In a small robot arm this part turns the corner between the elbow joint and the forearm. It moves with the forearm, in view of customers.

The datum is the joint's axis and the joint's shoulder, on which the part sits.

- Joint side: a spigot 76 across and 10 long.
- Forearm side: a tube with a spigot 60 across and 10 long. Its axis is square to the joint's, 47 from the shoulder; the tube's own shoulder is 57 from the joint's axis.
- Both spigots have six M3 threads, set radially, 4.5 from the shoulder.
- Rubber bands 9 wide cover the screws, on seats of 83 and 67.
- A 4 mm cable runs through, from one axis to the other.
- Peak torque of the joint: 70 N m.
- Light, smooth, wiped daily. 120 a year.

A hollow corner with a domed back can't be turned, and milling it from solid would waste most of the block. At 120 a year a sand casting with one core is right: the pattern is cheap, and A356 pours and machines well.

Outside, the two ports are 86 and 70 mm across. Walls are 6.5 mm at the joint and 8.5 at the forearm, which leaves stock to bore both ports 10.5 mm deep, to 76 and 60 mm. The cable has the whole inside to bend in.

The band seats leave 3.5 mm round each bore. At the smaller port 70 N m bends that ring with about 7 MPa, before the screw holes, so casting sets the walls, not strength. At the larger port each screw takes 70 / 0.038 / 6 = 307 N.

The screw holes are countersunk, so the heads lie flush under the bands. The outside is powder coated.

The model, in build123d:

```python
"""Elbow."""

import math
from types import SimpleNamespace
from build123d import *

ELBOW_Z, ELBOW_X, ELBOW_WALL = 47, 57, 5
LARGE = SimpleNamespace(name="Large", d=92, length=150, port=86, port_z=75, port_x=70, blend=8, spigot=76, seam=(78, 128), window=(30, 65, 104, 36),
                        mouth=84, reducer=80, reducer_pcd=74, output=62, output_pcd=52, wave=42, stator=68, rotor=38, chamber=84, carrier_pcd=74, lead_r=25, bolts=12, standoff=35, edge=10, face=33, hub_turn=0)
SMALL = SimpleNamespace(name="Small", d=78, length=135, port=70, port_z=43, port_x=55, blend=5, spigot=60, seam=(64, 96), window=(14, 38, 71, 30),
                        mouth=71, reducer=70, reducer_pcd=64, output=52, output_pcd=42, wave=32, stator=54, rotor=30, chamber=70, carrier_pcd=60, lead_r=19.5, bolts=6, standoff=20, edge=8, face=21, hub_turn=180)
SPIGOT_L = 10
RADIAL_Z = 4.5
SCREWS_ROUND = 6
BAND_W = 9
BAND_STEP = 3
SINK_D = 7
LEAD_IN = 0.5
CLEAR = {2.5: 2.9, 3: 3.4, 4: 4.5, 5: 5.5, 6: 6.6, 8: 9}
CUT = Mode.SUBTRACT


def polar(r, turn):
    return r * math.cos(math.radians(turn)), r * math.sin(math.radians(turn))


def turns(count, first=0):
    return [first + k * 360 / count for k in range(count)]


def outline(points):
    """A face through corners (u, v); a third number rounds that corner."""
    if sum(a[0] * b[1] - b[0] * a[1] for a, b in zip(points, [*points[1:], points[0]])) < 0:
        points = points[::-1]
    with BuildSketch() as sketch:
        Polygon(*[p[:2] for p in points], align=None)
        for u, v, r in (p for p in points if len(p) > 2 and p[2]):
            fillet(sketch.vertices().sort_by_distance((u, v, 0))[0], r)
    return sketch.face()


def contour(profile):
    """A turned profile (diameter, z) as corners (radius, z); a third number chamfers that corner."""
    points, out = [Vector(p[0] / 2, p[1]) for p in profile], []
    for k, point in enumerate(points):
        beside = (points[k - 1], points[(k + 1) % len(points)])
        out += [point + (q - point).normalized() * profile[k][2] for q in beside] if len(profile[k]) > 2 else [point]
    return [(round(p.X, 4), round(p.Y, 4)) for p in out]


def ring(outside, inside, z):
    return [(inside, z[0]), (outside, z[0]), (outside, z[1]), (inside, z[1])]


def hole(at, along, d, depth, **more):
    """A drilled hole; more: "tap" and "tap_depth", "countersink", "ream", "flat" for a counterbore."""
    return dict(at=[round(v, 4) for v in at], along=[round(v, 6) for v in along], d=d, depth=depth, **more)


def drill(table):
    """Cuts the holes of a table into the piece in hand, threads at their major diameter."""
    for h in table:
        d = h.get("ream", h["d"])
        mouth = [(h["tap"], 0), (h["tap"], h["tap_depth"]), (d, h["tap_depth"])] if "tap" in h else [(d, 0)]
        if "countersink" in h:
            mouth = [(h["countersink"], 0), (d, (h["countersink"] - d) / 2)]
        profile = [(0, 0), *mouth, (d, h["depth"]), (0, h["depth"] + (0 if h.get("flat") else 0.3 * d))]
        add(Plane(h["at"], z_dir=h["along"]) * Solid.revolve(Plane.XZ * outline(contour(profile)), 360, Axis.Z), mode=CUT)


def radial(d, z, turn_):
    """Place and direction of a hole that goes in from the diameter d toward the axis."""
    return (*polar(d / 2, turn_), z), (*polar(-1, turn_), 0)


FLIP = Rot(180, 0, 0)
ELBOW_PORT = Pos(ELBOW_X, 0, ELBOW_Z) * Rot(0, 90, 0)


def rebate(size):
    return size.port - BAND_STEP


def moved(table, place):
    turned = Location((0, 0, 0), place.orientation)
    return [h | dict(at=list((place * Pos(*h["at"])).position), along=list((turned * Pos(*h["along"])).position)) for h in table]


def port_holes(outside, spigot, place=Location()):
    """Countersunk radial holes in a port that ends at z = 0 and lies below it."""
    return moved([hole(*radial(outside, -RADIAL_Z, a), CLEAR[3], (outside - spigot) / 2 + 0.5, countersink=SINK_D) for a in turns(SCREWS_ROUND)], place)


def cut_port(size, place, depth):
    """Bore and band seat of a port."""
    for profile in ([(0, -depth), (size.spigot, -depth), (size.spigot, -LEAD_IN), (size.spigot + 2 * LEAD_IN, 0), (0, 0)], ring(size.port + 4, rebate(size), (-BAND_W, 0))):
        add(place * Solid.revolve(Plane.XZ * outline(contour(profile)), 360, Axis.Z), mode=CUT)


def elbow_skin(z0, x1, less=0):
    r = LARGE.port / 2 - less
    with BuildPart() as part:
        with BuildSketch(Plane.XZ):
            with BuildLine():
                Polyline((0, ELBOW_Z + r), (0, z0), (-r, z0), (-r, ELBOW_Z))
                RadiusArc((-r, ELBOW_Z), (0, ELBOW_Z + r), r)
            make_face()
        revolve(axis=Axis.Z)
        with BuildSketch(Plane.YZ):
            with Locations((0, ELBOW_Z)):
                Circle(SMALL.port / 2 - less - 2 * bool(less))
        extrude(amount=x1)
        if not less:
            fillet([e for e in part.edges() if 20 < e.center().X < r + 1 and e.center().Z > BAND_W and e.geom_type != GeomType.LINE], 3)
    return part.part


ELBOW_HOLES = port_holes(rebate(LARGE), LARGE.spigot, FLIP) + port_holes(rebate(SMALL), SMALL.spigot, ELBOW_PORT)
ELBOW_CORE = ELBOW_WALL + 1.5  # the core leaves stock in both ports

with BuildPart() as part:
    add(elbow_skin(0, ELBOW_X))
    add(elbow_skin(-1, ELBOW_X + 1, ELBOW_CORE), mode=CUT)
    cut_port(LARGE, FLIP, SPIGOT_L + 0.5)
    cut_port(SMALL, ELBOW_PORT, SPIGOT_L + 0.5)
    drill(ELBOW_HOLES)

result = part.part
```
